A plate has to close the motor of a hollow robot joint, hold the shaft's rear bearing and carry the encoder. 1,500 a year. Zero is the motor case's rear face, plus is rearward, angles are seen from the rear.

The case has a 58 bore and M2.5 threads on 62, at 9.5° and 27.5° and every 90° on, with a 2.5 dowel at 18.5°. The winding ends at −4.9, the rotor at −7.5. The bearing, 20×27×4, begins at −7. Its outer ring must slide, pushed forward with 40 N by a wave washer, 23.4×26.6, in a 0.9 gap.

A shield disc, 46.6 across and 0.5 thick, lies at −1.3 on three M2 screws on 41 (90°, 210°, 330°). The encoder board, 57 across, lies at +2.6 on four M2 screws on 52, from 25°. Between them turns a 35 mm magnet ring. The cover, bore 67, stands on the plate at +1.5. Motor leads pass 31.4 from the axis, in a 14 wide row at 336°.

Bearing seat and case spigot decide whether the rotor runs true, so both are turned in one setting from 6061 bar. The seat sits in a hub of 30.4 mm that reaches forward inside the winding. It is 27.01 mm wide, so the outer ring slides under the washer, and a lip of 24 mm bore backs the washer up.

The floor stays 1.1 mm behind the winding and is 2.5 mm thick, which gives the shield's screws their thread. A 47 mm recess takes shield and magnet ring. The rim left round it, 5 mm wide, carries the encoder board and has its four M2 threads in the middle.

The flange is 1.5 mm thick and 66.9 mm across, so it also centres the cover. Where the leads pass I mill an 18 mm notch, open to the edge. The leads then lie in from the side, and their plug needs no threading through.

The part in CadQuery (millimetres):

```python
"""Rear plate. Closes the motor, seats the rear bearing and carries the encoder board on its rim.

z runs rearward from the joint's output face. The brief's zero, the motor case's rear face, is at z = 53 (COVER_Z).
"""

from math import cos, radians, sin
import cadquery as cq

BODY_D = 70
COVER_Z = 53
RIM = 0.5  # chamfer of the outer rims
LEAD = 0.3  # lead-in of seats and pilots, and the chamfer at a seam
BREAK = 0.2  # chamfer of small edges
SLIP = 0.02  # clearance of sliding seats, taken off the shaft or added to the bore
SEAT = 0.01  # clearance of the rear bearing's outer ring (H6)
CLEAR = {2: 2.2, 2.5: 2.7, 3: 3.4}
DOWEL_HOLE_D = 2.6
REAR_BEARING, REAR_BEARING_Z = (20, 27, 4), 46  # 6704
REAR_BEARING_END_Z = REAR_BEARING_Z + REAR_BEARING[2]
WASHER_GAP = 0.9
STATOR_D = 58
REAR_PCD = 62
COVER_ANGLE = 9.5
COVER_ANGLES = [COVER_ANGLE + 90 * k for k in range(4)]
PLATE_STAGGER = 18
PLATE_ANGLES = [a + PLATE_STAGGER for a in COVER_ANGLES]
PILLAR_ANGLE = COVER_ANGLE + PLATE_STAGGER / 2
PLATE_DOWEL_ANGLE = PILLAR_ANGLE
PLATE_HUB_D, PLATE_Z, PLATE_FLOOR_Z, PLATE_FLANGE_Z, PLATE_LIP_D = 30.4, 49.2, 51.7, 54.5, 24
PLATE_RIM_D, PLATE_RIM_BORE = 57, 47
SHIELD_PCD = 41
SHIELD_ANGLES = [90, 210, 330]
ENCODER_Z = 55.6
BOARD_TURN = -20  # the encoder board's x axis is turned by this; BOARD_ANGLES, MOTOR_AT and PLATE_WAY_X are in its frame
BOARD_PCD = 52
BOARD_ANGLES = [45, 135, 225, 315]
MOTOR_AT = (23.4, -2)
LEAD_WAY_WIDE = 18
PLATE_WAY_X = 29.6
PLATE_WAY_ROUND = 2.2
COVER_WALL = 1.5
COVER_BORE = BODY_D - 2 * COVER_WALL
PLATE_OUTSIDE = [(PLATE_HUB_D, REAR_BEARING_Z, LEAD), (PLATE_HUB_D, PLATE_Z), (STATOR_D - SLIP, PLATE_Z, RIM), (STATOR_D - SLIP, COVER_Z),
                 (COVER_BORE - 0.1, COVER_Z, BREAK), (COVER_BORE - 0.1, PLATE_FLANGE_Z, LEAD), (PLATE_RIM_D, PLATE_FLANGE_Z), (PLATE_RIM_D, ENCODER_Z, BREAK)]
PLATE_SEAT = [(REAR_BEARING[1] + SEAT, REAR_BEARING_Z, LEAD), (REAR_BEARING[1] + SEAT, REAR_BEARING_END_Z + WASHER_GAP), (PLATE_LIP_D, REAR_BEARING_END_Z + WASHER_GAP)]
PLATE_RECESS = [(PLATE_LIP_D, PLATE_FLOOR_Z), (PLATE_RIM_BORE, PLATE_FLOOR_Z), (PLATE_RIM_BORE, ENCODER_Z, LEAD)]


def polar(pcd, angle):
    return pcd / 2 * cos(radians(angle)), pcd / 2 * sin(radians(angle))


def chamfered(outline):
    """A closed outline as (radius, z) corners, with its chamfers cut."""
    corners = [cq.Vector(p[0] / 2, p[1]) for p in outline]
    points = []
    for k, corner in enumerate(corners):
        if len(outline[k]) > 2:
            points += [corner + (other - corner).normalized() * outline[k][2] for other in (corners[k - 1], corners[(k + 1) % len(corners)])]
        else:
            points.append(corner)
    return [(p.x, p.y) for p in points]


def turned(outside, inside):
    """A turned piece, revolved from its half section."""
    return cq.Workplane("XZ").polyline(chamfered(outside + inside[::-1])).close().revolve(360, (0, 0, 0), (0, 1, 0))


POST_ANGLES = [a + BOARD_TURN for a in BOARD_ANGLES]


def plate_lead_way():
    """Open to the rim, so that the leads and their plug need no threading."""
    return (
        cq.Workplane("XY", origin=(0, 0, COVER_Z))
        .transformed(rotate=(0, 0, BOARD_TURN))
        .center(PLATE_WAY_X + LEAD_WAY_WIDE / 4, MOTOR_AT[1])
        .rect(LEAD_WAY_WIDE / 2, LEAD_WAY_WIDE)
        .extrude(PLATE_FLANGE_Z - COVER_Z)
        .edges("|Z")
        .fillet(PLATE_WAY_ROUND)
    )


plate = turned(PLATE_OUTSIDE, PLATE_SEAT + PLATE_RECESS).cut(plate_lead_way())
for d, pcd, angles in ((CLEAR[2.5], REAR_PCD, COVER_ANGLES + PLATE_ANGLES), (DOWEL_HOLE_D, REAR_PCD, [PLATE_DOWEL_ANGLE]),
                       (2, BOARD_PCD, POST_ANGLES), (2, SHIELD_PCD, SHIELD_ANGLES)):
    plate = (
        plate.copyWorkplane(cq.Workplane("XY", origin=(0, 0, ENCODER_Z)))
        .pushPoints([polar(pcd, a) for a in angles])
        .hole(d)
    )

result = plate
```
